One piece has to take power from the front wheel of a pool robot, through the hull's wall, into a scrubbing roller. Measure z from the inner face of its toothed part, outward positive.

- Driver: a ring with 48 inner teeth, module 2, 20°, at z 0.5 to 8.5, its axis 34 mm away.
- Wall bearing: a fixed bush, bore 14.25 at z -0.3, narrowing inward by 0.6° a side, ending at z -10.3.
- Roller: begins at z -10.6 and offers a hexagonal socket, 12.2 across flats at its mouth and narrowing inward by 0.6° a side, to z -31.5, with a pilot for a 4.2 mm tapping screw behind it.
- Jam torque at the roller: 1.75 N m. Normal speed: 94 rpm.
- Sandy pool water, no grease. The roller must come off again.
- 40,000 a year.

A ratio of 48 to 14 fits the 34 mm between the axes: (48 - 14) x 2 / 2. So the gear has 14 teeth, 7 mm wide, thinned for backlash so that sand can pass.

Behind them a 14 mm journal tapers with the bush and keeps 0.25 mm of play. A hexagon of 12 mm follows, 21 mm long. Its corners are trimmed, which leaves 3.15 mm of each half flank. When jammed, its six flanks see about 1,750 / (6 x ½ x 3.15 x 21 x 2.1) = 4.2 MPa at their corners.

A screw down the hollow middle pulls the hexagon into the roller; its head bears on a 3 mm floor at the far end. The hollow also keeps the walls even for moulding.

I choose acetal because water lubricates it and it hardly swells; nylon would grow into the backlash. Gear, journal and hexagon come from one mould without slides.

The model, in CadQuery:

```python
"""Brush gear. With a journal, and a hexagon that takes a jammed brush's 1.75 N m at 4 MPa."""

from math import acos, cos, degrees, pi, radians, sin, tan
import cadquery as cq

WALL = 3
FINE = 0.6
LEAD_IN = 0.5  # chamfer on shafts, spigots and bores
SIDES = (-1, 1)  # right, left
CLEAR = {2.9: 3.2, 3.5: 3.8, 4.2: 4.5, 3: 3.4}
MODULE = 2
BACKLASH = 0.3
GEAR_W = 7
GEAR_Y = 166.5
BRUSH_N = 14
CORE_END_Y = 155.9
HEX, HEX_Y = 12, 135  # a brush gear's hexagon, and its end in the brush
JOURNAL_D = 14


def slope(angle):
    return tan(radians(angle))


def polar(r, angle):
    return r * cos(radians(angle)), r * sin(radians(angle))


def post(at, way, d, length, draft=FINE):
    """A round boss or core pin: d across where it starts, narrowing by the draft along its way."""
    cone = cq.Solid.makeCone(d / 2, d / 2 - length * slope(draft), length, cq.Vector(*at), cq.Vector(*way))
    return cq.Workplane(obj=cone)


def gear_outline(teeth, thinner=BACKLASH / 2, tip=1, root=1.25):
    """Involute teeth of 20 degrees, one of them on +x."""
    pitch = MODULE * teeth / 2
    base, low, high = pitch * cos(radians(20)), pitch - root * MODULE, pitch + tip * MODULE

    def half(r):
        roll = acos(min(base / r, 1))
        return degrees((pi * MODULE / 2 - thinner) / (2 * pitch) + slope(20) - radians(20) - tan(roll) + roll)

    outline = cq.Workplane("XY")
    for k in range(teeth):
        middle = 360 * k / teeth
        rise, fall = [[polar(r, middle + way * half(r)) for r in (low, base, (base + high) / 2, high)] for way in SIDES]
        outline = outline.lineTo(*rise[0]) if k else outline.moveTo(*rise[0])
        outline = (
            outline.lineTo(*rise[1])
            .threePointArc(rise[2], rise[3])
            .lineTo(*fall[3])
            .threePointArc(fall[2], fall[1])
            .lineTo(*fall[0])
        )
    return outline.close()


UP = (0, 0, 1)
DOWN = (0, 0, -1)


def drive_hexagon(zero_y):
    """The brush gear's end; z = 0 at zero_y."""
    plane = cq.Plane(origin=(0, 0, CORE_END_Y + 0.2 - zero_y), xDir=(1, 0, 0), normal=DOWN)
    return cq.Workplane(plane).polygon(6, HEX / cos(radians(30))).extrude(CORE_END_Y + 0.2 - HEX_Y, taper=FINE)


end = HEX_Y - GEAR_Y
spigot = post((0, 0, 0), DOWN, JOURNAL_D - 0.2, -end).faces("<Z").edges().chamfer(LEAD_IN)

result = (
    gear_outline(BRUSH_N)
    .extrude(GEAR_W)
    .union(post((0, 0, 0), DOWN, JOURNAL_D, GEAR_Y - CORE_END_Y - 0.2))
    .union(drive_hexagon(GEAR_Y).intersect(spigot))
    .cut(post((0, 0, end + WALL), UP, 8.4, 40, -FINE))
    .cut(post((0, 0, WALL), UP, 16, GEAR_W, -2))
    .cut(cq.Workplane("XY", origin=(0, 0, end)).circle(CLEAR[4.2] / 2).extrude(WALL))
)
```
